Job: a fixed nut in which the mower's motor cup screws up and down by 30 mm, in one turn, to set the cutting height.

Heights are above the ground, about the cup's axis, in mm. The cup's thread has four starts, 30 lead, crest diameter 75, root 70, 30° flanks and 1.8 wide crests; engage it at height 114. An M6 × 14 ball plunger points at the axis at the same height and clicks into the thread's notches. Two opposite flats, 68.6 apart, interrupt the thread; at every click they stand at 45° to the plunger.

The chassis offers four bosses for 4.2 mm tapping screws, top at 82, on radius 52.5 at 45° to the plunger, and a locating ring of radius 41.1 that reaches down to 78. Below the ring the cup, 70 across there, runs through a chassis hole of radius 35.3, from 74.5 to 78. Keep within radius 65 and below 130.

The cutter weighs about 6.4 N. A stone can push it sideways with 25 N, 97 below the thread. The space is dry, but grit may fall in. 40,000 a year.

A full internal thread would have to be unscrewed from its mould. Four short lugs, each 26° long, do the same work: one for each start, and two plain cores meet in them. At every click the cup's flats face two of the lugs, so only the other two carry it, with 3.2 N of its weight each. They have 0.3 mm of play on each flank, so grit and moulding tolerance do not jam the cup.

The sideways push gives 25 × 97 = 2.4 N m. Along the line of the two lugs that carry, this is about 33 N on a lug at each side. Across that line they do not stop the cup from tilting: it leans by about 1°, until it bears on the chassis hole, 38 below the thread, with 25 × 97 / 38 = 64 N, and on the drum with 64 − 25 = 39 N. A lug is about 5.5 mm thick at its root, so PP-GF30 carries that easily, with a 2.5 mm drum wall.

The drum's foot drops into the chassis ring with about 0.2 mm of play, which centres it; four flat feet take the screws. The wall runs on to 122 mm, above the lugs, to keep the bore round.

The plunger sits between two lugs in an 11 mm boss that gives it over 12 mm of thread. A slide forms the boss, and its cored hole is drilled and tapped.

The part in build123d (millimetres):

```python
"""Drum. In the chassis' heights. Four lugs run between the cup's thread ribs."""

import math
from build123d import *

CLEAR = 4.6
DRAFT = 0.75
CHASSIS_WALL = 3.5
FLOOR_Z = 66
EAR_T = 3
CUT_TRAVEL = 30
CUP_R = 35
THREAD_H = 2.5
THREAD_FLANK = 30
THREAD_CREST = 1.8
STARTS = 4
THREAD_PLAY = 0.3
CUP_SEAL = (2 * CUP_R, 85, 8)
SEAT_TOP = FLOOR_Z + CUP_SEAL[2] + 0.5 + CHASSIS_WALL
DRUM_R, DRUM_WALL, DRUM_FOOT, DRUM_TOP, DRUM_SCREW_R, DRUM_LUG_Z, DRUM_LUG_ARC = 37.9, 2.5, 82, 122, 52.5, 114, 26
PLUNGER_D = 6
PLUNGER_L = 14
PLUNGER_BOSS = 11


def tan(degrees):
    return math.tan(math.radians(degrees))


def polar(r, degrees):
    return r * math.cos(math.radians(degrees)), r * math.sin(math.radians(degrees))


def post(d, root, tip, at=(0, 0), draft=DRAFT):
    """A boss, or the core pin of a hole, along z: d at its tip and drafted towards its root."""
    return Solid.make_cone(d / 2 + abs(tip - root) * tan(draft), d / 2, abs(tip - root), Plane((*at, root), x_dir=(1, 0, 0), z_dir=(0, 0, tip - root)))


def rod(d, z0, z1, at=(0, 0)):
    return Solid.make_cylinder(d / 2, abs(z1 - z0), Plane((*at, min(z0, z1))))


def turned(points):
    """A profile of corners (r, z), revolved about z."""
    return Solid.revolve(Face(Wire.make_polygon([(r, 0, z) for r, z in points])), 360, Axis.Z)


def drum_screws(x=0):
    return [(x + dx, y) for dx, y in (polar(DRUM_SCREW_R, a) for a in range(45, 360, 90))]


def helical(corners, start, arc):
    """A section (r, z) swept along the height thread, from the angle start at which it is given."""
    path = Edge.make_helix(CUT_TRAVEL, CUT_TRAVEL * arc / 360, CUP_R)
    return Solid.sweep(Face(Wire.make_polygon([(r, 0, z) for r, z in corners])), path, is_frenet=True).rotate(Axis.Z, start)


def thread_half(r):
    """Half the thickness of the cup's thread at a radius."""
    return THREAD_CREST / 2 + (CUP_R + THREAD_H - r) * tan(THREAD_FLANK)


def plunger_place():
    """z points at the cup."""
    return Location((0, CUP_R + THREAD_H + 0.15, DRUM_LUG_Z), (90, 0, 0))


outside, z = DRUM_R + DRUM_WALL, DRUM_LUG_Z - CUT_TRAVEL * DRUM_LUG_ARC / 720
tip, root = CUP_R + THREAD_PLAY, DRUM_R + 1
lug = [(r, z + side * (CUT_TRAVEL / STARTS / 2 - thread_half(r) - THREAD_PLAY)) for r, side in ((tip, -1), (root, -1), (root, 1), (tip, 1))]
with BuildPart() as drum:
    add(turned([(DRUM_R + 0.4, SEAT_TOP + 1), (outside + 0.1, SEAT_TOP + 1), (outside + 0.5, SEAT_TOP + 1.6), (outside + 0.62, DRUM_FOOT + EAR_T / 2), (outside, DRUM_TOP), (DRUM_R + 0.15, DRUM_TOP), (DRUM_R, DRUM_LUG_Z)]))
    with BuildSketch(Plane.XY.offset(DRUM_FOOT)):
        with PolarLocations(DRUM_SCREW_R - 8, 4, 45):
            SlotCenterToCenter(16, 11)
        Circle(outside - 1, mode=Mode.SUBTRACT)
    extrude(amount=EAR_T)
    add([helical(lug, a - DRUM_LUG_ARC / 2, DRUM_LUG_ARC) for a in range(45, 360, 90)])
    with Locations(plunger_place()):
        add(post(PLUNGER_BOSS, -1.5, 1 - PLUNGER_L))
        add(rod(PLUNGER_D, 2, -PLUNGER_L), mode=Mode.SUBTRACT)
    add([rod(CLEAR, DRUM_FOOT, DRUM_FOOT + EAR_T, p) for p in drum_screws()], mode=Mode.SUBTRACT)

result = drum.part
```
